- The barrel houses the compression springs that balance a robot's arm, and swings on two pivots as the arm moves.
- Datum: the pivot axis, where it crosses the barrel's own axis. Forward is toward the arm.
- Pivots: two spherical bearings, 62 mm outside and 22 mm wide, centred 196 mm to each side. The cheeks that hold their pins stand at ±213 mm.
- Front, at 560 mm: a plate with a spigot of 377.9 × 6 mm and M12 screws at (±115, ±165) and (±165, ±115).
- Rear, at −256 mm: a sheet cover 210 mm across and 3 mm thick, with two M6 screws, 85 mm to each side.
- Inside: springs 354 mm across, which sag by up to 6 mm. The rod's end, with a nut of 46 mm across flats, comes back to −253 mm.
- Force along the axis: up to 30 kN, over millions of strokes.
- The filled unit weighs about 270 kg and is lowered in from above.
- Scale and dust must stay out. 400 a year.

A closed vessel with bosses, a flange and lugs suits sand casting at 400 a year, and ductile iron stands the repeated load. The wall is 12 mm. The full 30 kN stresses it by only 2 MPa, so pouring sets its thickness, not strength. The 372 mm bore leaves 9 mm under the springs, more than they sag.

At the mouth the tube is too slim for the M12 threads, so it flares into an eight-sided head. That is 400 mm across its flats, which pass between the cheeks, and 436 mm across the diagonals, where the screws find metal. A bored seat of 378 mm centres the front plate.

Each pivot boss is bored 22 mm deep for its bearing, with a 3 mm ledge behind it. The rear wall has a 90 mm opening. The rod's nut dips into it at the end of the stroke, which keeps the barrel short, and two M6 threads hold a cover over it. Two lugs on top are tapped M12 for lifting eyes.

The model, in FreeCAD:

```python
"""Balancer barrel, called the link below.

The origin is the brief's datum: z points forward, y up, and x along the pivot axis.
"""

import math
import FreeCAD as App
import Part
from FreeCAD import Vector

PITCH = {4: 0.7, 5: 0.8, 6: 1, 8: 1.25, 10: 1.5, 12: 1.75, 16: 2, 20: 2.5, 24: 2, 30: 2}  # ISO 261; M24 and M30 are fine
TAP_DRILL = {4: 3.3, 5: 4.2, 6: 5, 8: 6.8, 10: 8.5, 12: 10.2, 16: 14, 20: 17.5, 24: 22, 30: 28}
LEAD_IN = 0.5  # chamfer on shaft ends and at the mouths of seats
SNUG = 0.015
SHEET = 3
TOOLING_D = 8  # holes that hold a piece on the machine's plate

# Heights on X are the link's x; its own axes are the link's y and z.
X = App.Placement(Vector(0, 0, 0), App.Rotation(Vector(0, 1, 0), Vector(0, 0, 1), Vector(1, 0, 0), "ZXY"))
# Heights on Y are the link's y; its own axes are the link's z and x.
Y = App.Placement(Vector(0, 0, 0), App.Rotation(Vector(0, 0, 1), Vector(1, 0, 0), Vector(0, 1, 0), "ZXY"))
Z = App.Placement()


def facing(plane, height, way=1, spot=(0, 0)):
    """The plane at that height and spot, looking up (1) or down (-1)."""
    turn = App.Rotation(Vector(1, 0, 0), 0 if way > 0 else 180)
    return plane * App.Placement(Vector(spot[0], spot[1], height), turn)


def polar(radius, angle):
    return radius * math.cos(math.radians(angle)), radius * math.sin(math.radians(angle))


def ring(circle, count, start=0):
    return [polar(circle / 2, start + 360 * k / count) for k in range(count)]


def grid(us, vs):
    return [(u, v) for u in us for v in vs]


def octagon(across, corner, radius=0):
    a, b = across / 2, across / 2 - corner
    return [(u, v, radius) for u, v in ((a, -b), (a, b), (b, a), (-b, a), (-a, b), (-a, -b), (-b, -a), (b, -a))]


def tapped(plane, height, way, spots, d, thread):
    """Holes tapped M d so deep, as arguments for drill."""
    return plane, height, way, spots, d, thread + math.ceil(3 * PITCH[d]), thread


def screw_taps(plane, height, way, spots, d, length, grip):
    """Taps for cap screws through the joint face at that height. grip: from there to under the heads."""
    return tapped(plane, height, way, spots, d, math.ceil(length - grip + 2 * PITCH[d]))


BARREL_D, BARREL_BORE, BARREL_BACK, BARREL_MOUTH = 396, 372, -256, 560
BARREL_SKIN = [(45, BARREL_BACK), (108, BARREL_BACK), (112, -250), (186, -250, 45), (BARREL_D / 2, -170, 200), (BARREL_D / 2, 520), (45, 520)]
BARREL_ROOM = [(0, -260), (45, -260), (45, -239), (100, -239), (112, -236), (179, -236, 36), (BARREL_BORE / 2, -168, 190), (BARREL_BORE / 2, BARREL_MOUTH), (0, BARREL_MOUTH)]  # dished behind the rear cover's seat
HEAD_OUTLINE, HEAD_START, PLATE_T = octagon(400, 92, 45), 470, 24
HEAD_BLEND = [(BARREL_D / 2 - 2, HEAD_START), (240, HEAD_START), (240, 525)]
BARREL_LUGS, LUG_TOP = (388, -165), 232  # for lifting eyes
TRUNNION_D, TRUNNION = 100, (182, 207)  # the bearing's boss, from the axis
BALL_JOINT = (40, 62)
BALL_JOINT_W = (28, 22)
HEAD_SCREWS = screw_taps(Z, BARREL_MOUTH, 1, grid((-115, 115), (-165, 165)) + grid((-165, 165), (-115, 115)), 12, 45, PLATE_T - 2)
REAR_COVER_SCREWS = screw_taps(Z, BARREL_BACK, -1, ring(170, 2), 6, 12, SHEET)
BARREL_TOOLING = (Z, BARREL_BACK, -1, ring(180, 6, 30), TOOLING_D, 24)
MOUTH_SEAT = (Z, BARREL_MOUTH, 1, 378, 8)
BARREL_SEATS = [MOUTH_SEAT]
for way in (1, -1):
    BARREL_SEATS += [
        (X, way * TRUNNION[1], way, BALL_JOINT[1] - SNUG, BALL_JOINT_W[1]),
        (X, way * (TRUNNION[1] - BALL_JOINT_W[1]), way, 56, 4, 0),
    ]
BARREL_HOLES = [BARREL_TOOLING, HEAD_SCREWS, REAR_COVER_SCREWS, tapped(Y, LUG_TOP, 1, [(z, 0) for z in BARREL_LUGS], 12, 20)]


def outline(corners):
    """The face within lines and arcs round corners (u, v) or (u, v, radius)."""
    turns = []
    for before, corner, after in zip([corners[-1], *corners], corners, [*corners[1:], corners[0]]):
        at = Vector(corner[0], corner[1], 0)
        radius = corner[2] if len(corner) > 2 else 0
        if not radius:
            turns.append((at,))
            continue
        a = (Vector(before[0], before[1], 0) - at).normalize()
        b = (Vector(after[0], after[1], 0) - at).normalize()
        half = math.acos(a.dot(b)) / 2
        reach = radius / math.tan(half)
        middle = (a + b).normalize() * (radius * (1 / math.sin(half) - 1))
        turns.append((at + a * reach, at + middle, at + b * reach))
    edges = []
    for turn, following in zip(turns, [*turns[1:], turns[0]]):
        if len(turn) == 3:
            edges.append(Part.Arc(*turn).toShape())
        if (turn[-1] - following[0]).Length > 1e-6:
            edges.append(Part.LineSegment(turn[-1], following[0]).toShape())
    return Part.Face(Part.Wire(edges))


def spin(plane, section):
    """A section of corners (radius, height) revolved about the plane's normal."""
    face = outline(section)
    face.rotate(Vector(0, 0, 0), Vector(1, 0, 0), 90)
    solid = face.revolve(Vector(0, 0, 0), Vector(0, 0, 1), 360)
    return solid.transformed(plane.toMatrix())


def drill(plane, height, way, spots, d, depth, thread=0):
    """Drilled holes from the face at that height, which looks up (way 1) or down. With thread: tapped M d so deep."""
    r = (TAP_DRILL[d] if thread else d) / 2
    mouth = [(d / 2, 0.5), (d / 2, -thread), (r, -thread)] if thread else [(r, 0.5)]
    section = [(0, 0.5), *mouth, (r, -depth), (0, -depth - 0.6 * r)]
    return [spin(facing(plane, height, way, spot), section) for spot in spots]


def bore(plane, height, way, d, depth, lead=LEAD_IN):
    """A machined bore with a lead-in, from the face at that height."""
    mouth = [(d / 2 + lead, 0), (d / 2, -lead)] if lead else [(d / 2, 0)]
    return spin(facing(plane, height, way), [(0, 0), *mouth, (d / 2, -depth), (0, -depth)])


def barrel_casting():
    barrel = outline(HEAD_OUTLINE).extrude(Vector(0, 0, BARREL_MOUTH - HEAD_START))
    barrel.translate(Vector(0, 0, HEAD_START))
    barrel = barrel.cut(spin(Z, HEAD_BLEND))
    barrel = barrel.fuse(spin(Z, BARREL_SKIN)).removeSplitter()
    for z in BARREL_LUGS:
        barrel = barrel.fuse(spin(facing(Y, 0, 1, (z, 0)), [(0, 170), (27, 170), (21, LUG_TOP, 6), (0, LUG_TOP)]))
    barrel = barrel.cut(spin(Z, BARREL_ROOM))
    for way in (1, -1):
        boss = Part.makeCylinder(TRUNNION_D / 2, TRUNNION[1] - TRUNNION[0], Vector(0, 0, TRUNNION[0]))
        barrel = barrel.fuse(boss.transformed(facing(X, 0, way).toMatrix()))
    return barrel.removeSplitter()


piece = barrel_casting()
for seat in BARREL_SEATS:
    piece = piece.cut(bore(*seat))
for holes in BARREL_HOLES:
    piece = piece.cut(drill(*holes))

result = piece.removeSplitter()
Part.show(result)
```
